A steel tube forms the right arm of a waitress-shaped robot and carries its trays. Two glued cover halves make it look like an arm; design the outer one. It takes knocks and wiping, never tray load.

Datum: the shoulder's axis, in the tube's upright plane. The tube is 19 mm thick. It starts 16 below the datum, drops to 76 below, leans to an elbow 48 forward and 302 below, rises to a wrist 226 forward and 163 below, and runs level to 324 forward. All bends have a 40 mm radius. The tube hangs from a level steel stub on the shoulder's axis, 32 mm square, which ends 13 mm outboard of the tube's axis.

The inner half meets yours on a plane 7 mm inboard of the tube's axis. Two upright 15 mm sleeves stand on the tube at 270 and 310 forward and hold up a flat bar, whose underside is 146 below the datum. At the hand a side plate stands 55 mm or more outboard of the tube's axis. One per robot, 200 robots a year.

A cover that carries nothing can be thin, so I thermoform it in ABS: 4.5 mm sheet, about 2.9 mm after drawing. The tool is cheap enough for 200 a year, and paint hides the glued seam.

Every section of the arm is deepest on the joint plane and narrows outwards, so the half comes straight out of a hollow tool.

The shape follows the tube from a rounded shoulder through the elbow to fingertips 374 mm forward, 50 beyond the tube's end. It bulges about 39 mm outboard of the tube's axis at the upper arm and slims to 19 at the hand, well clear of the side plate. Over the hand its top lies 148 mm below the datum, 2 under the flat bar, so the bar never rests on plastic.

The sleeves need a way through. I rout a notch in the top of the palm, 64 mm long and 19 wide from the seam, which leaves 4.5 mm round them for scatter.

The part in CadQuery (millimetres):

```python
"""Right arm outer.

Drawn as the left arm's half, then mirrored. The origin is on the floor under the robot's middle, z is up and the arm reaches towards -y.
The brief's datum is at (-171, 0, 1153).
"""

import math
import cadquery as cq

PLATE = 4.76
SEAM_GAP = 0.15
ARM_X = 171
ARM_TUBE_D = 19.05
RACK_Y = -290
CROSS_TOP = 1012
PALM_SLEEVE = 8
PALM_WINDOW = (24, 64, 7)
PALM_TOP = CROSS_TOP - PLATE - PALM_SLEEVE
PALM_Z = PALM_TOP - ARM_TUBE_D / 2
ARM_WALL = 2.9
SEAM_X = 164
ARM_ROWS = [(-10, 1200, 10, 1200, 154, 171, 2), (-26, 1195, 23, 1195, 136, 181, 2.1), (-37, 1186, 30, 1186, 128, 195, 2.3), (-45, 1168, 34, 1168, 128, 206, 2.4),
            (-51, 1133, 33, 1133, 138, 210, 2.3), (-56, 1083, 26, 1083, 143, 209, 2.1), (-61, 1023, 17, 1023, 141, 205, 2), (-66, 975, 5, 958, 135, 198, 2),
            (-70, 948, -6, 905, 131, 192, 2), (-74, 938, -17, 849, 129, 190, 2), (-79, 935, -46, 826, 128, 190, 2), (-85, 936, -84, 846, 127, 190, 2),
            (-95, 941, -128, 871, 125, 190, 2), (-122, 959, -172, 906, 126, 190, 2), (-165, 986, -205, 937, 131, 190, 2.1), (-215, 1007, -240, 962, 130, 190, 2.6),
            (-280, 1005, -280, 973, 126, 190, 3), (-324, 1005, -324, 974, 124, 190, 3), (-355, 1006, -355, 983, 136, 184, 2.5), (-374, 1006, -374, 993, 155, 173, 2)]


def circle(radius, angles):
    return [(radius * math.cos(math.radians(a)), radius * math.sin(math.radians(a))) for a in angles]


def window(size, height, origin):
    """A rounded rectangle (width, height, corner), extruded upwards."""
    return cq.Workplane("XY", origin=origin).rect(size[0], size[1]).extrude(height).edges("|Z").fillet(size[2])


def eased(rows, count):
    """Rows at even steps on curves that pass through the given ones without overshoot."""
    steps = [math.hypot(b[0] - a[0], max(abs(v - u) for u, v in zip(a[1:-1], b[1:-1]))) for a, b in zip(rows, rows[1:])]
    rates = [[(v - u) / h for u, v in zip(a, b)] for a, b, h in zip(rows, rows[1:], steps)]
    slopes = [rates[0], *([2 * p * q / (p + q) if p * q > 0 else 0 for p, q in zip(a, b)] for a, b in zip(rates, rates[1:])), rates[-1]]
    out = []
    for i in range(count):
        s, k = i * sum(steps) / (count - 1), 0
        while k < len(steps) - 1 and s > steps[k]:
            s, k = s - steps[k], k + 1
        t, h = s / steps[k], steps[k]
        out.append([(1 + 2 * t) * (1 - t) ** 2 * a + t * (1 - t) ** 2 * h * p + t * t * (3 - 2 * t) * b + t * t * (t - 1) * h * q
                    for a, b, p, q in zip(rows[k], rows[k + 1], slopes[k], slopes[k + 1])])
    return out


def oval(centre, right, left, back, front, fullness=2):
    """Points round a section that reaches so far from its centre to each of four sides."""
    points = []
    for c, d in circle(1, range(90, 450, 15)):
        r = (abs(c) ** fullness + abs(d) ** fullness) ** (-1 / fullness)
        points.append(centre + (right if c > 0 else left) * abs(r * c) + (back if d > 0 else front) * abs(r * d))
    return points


def sunk(rings, wall):
    """The rings of the surface that lies one wall further in; the closed ends sink too."""
    normals = [[(ring[(k + 1) % len(ring)] - ring[k - 1]).cross(after[k] - before[k]).normalized() for k in range(len(ring))]
               for before, ring, after in zip([rings[0], *rings], rings, [*rings[1:], rings[-1]])]
    inner = [[p - n * wall for p, n in zip(*both)] for both in zip(rings, normals)]
    for end, beside in ((0, 1), (-1, -2)):
        ring = rings[end]
        axis = (ring[12] - ring[0]).cross(ring[18] - ring[6]).normalized()
        axis = axis * math.copysign(1, axis.dot(rings[beside][0] - ring[0]))
        inner[end] = [p - (n - axis * n.dot(axis)) * wall + axis * wall for p, n in zip(ring, normals[end])]
    return inner


def arm_form(wall=0):
    """Outer half of the left arm; each section is deepest on the plane where the halves meet."""
    rings, seam = [], SEAM_X + SEAM_GAP / 2
    for y0, z0, y1, z1, inside, outside, n in eased(ARM_ROWS, 64):
        half = cq.Vector(0, y1 - y0, z1 - z0) * 0.5
        rings.append(oval(cq.Vector(seam, y0, z0) + half, cq.Vector(outside - seam, 0, 0), cq.Vector(inside - seam, 0, 0), half * -1, half, n))
    sections = []
    for ring in sunk(rings, wall):
        arc = ring[12:] + ring[:1]
        slope = cq.Vector(arc[1].x - seam, 0, 0)
        curve = cq.Edge.makeSpline(arc, tangents=[slope, slope * -1], parameters=list(range(13)), scale=False)
        sections.append(cq.Wire.assembleEdges([curve, cq.Edge.makeLine(arc[-1], arc[0])]))
    return cq.Workplane(obj=cq.Solid.makeLoft(sections))


result = (
    arm_form()
    .cut(arm_form(ARM_WALL))
    .cut(window(PALM_WINDOW, CROSS_TOP - PALM_Z, (ARM_X, RACK_Y, PALM_Z)))
    .mirror("YZ")
)
```
